In our oval transformer tank, the two outer 10 kV coils come closest to the steel at the round ends. Only 26 mm of space lies between winding and wall there, and it has to survive a 75 kV impulse. We want a solid screen that divides this oil gap.

Radii are from the coil's axis. The winding ends at 153 mm and has 1 mm of paper over it. Five upright strips, 6 mm wide, stand on the paper with their outer faces at 159 mm. They are 35° apart, the middle one pointing straight at the tank's end. Oil-proof glue holds them to the paper, and will hold the screen to them. The wall is a cylinder of 195 mm inside radius, whose axis lies 16 mm nearer the tank's middle than the coil's.

The coil is 420 mm high. Timber blocks above and below it reach out to 165 mm, so you have that height and no more. Oil must keep rising between the strips. It reaches 100 °C.

Two go into each transformer, 2,400 a year.

A wide oil gap breaks down at a lower stress than the same gap cut into narrow ones, so a thin solid wall is worth more here than extra oil. Pressboard soaks up oil and insulates well. The blank is cut on a steel-rule die, then rolled damp over a hot form so that it keeps its curve.

The sheet is 3 mm thick and lies on the strips, from radius 159 to 162. That leaves 5 mm of oil inside it and about 17 mm outside, where the gap is tightest.

It spans 150°. At its edges the winding is already 37 mm from the wall, since the two curves part towards the sides. The edges also reach 5° past the centres of the outermost strips, so the glue on those strips holds them down.

It is 420 mm high, as tall as the coil, and just fits between the blocks. Beside the blocks, top and bottom stay open, so oil can rise behind it.

The model, in FreeCAD:

```python
"""Tank barrier. Splits the 26 of oil between an outer HV winding and the tank's end. It lies on duct strips, between the end blocks."""

import FreeCAD as App
import Part
from FreeCAD import Vector

COIL_H = 420
COIL_R = 154
STRIP_T = 5
TANK_BARRIER_T = 3
TANK_BARRIER_SPAN = 150
TANK_BARRIER_R = COIL_R + STRIP_T + 0.05

inner, outer = TANK_BARRIER_R, TANK_BARRIER_R + TANK_BARRIER_T
part = Part.makeCylinder(outer, COIL_H, Vector(0, 0, 0), Vector(0, 0, 1), TANK_BARRIER_SPAN)
part = part.cut(Part.makeCylinder(inner, COIL_H))

result = part
Part.show(result)
```
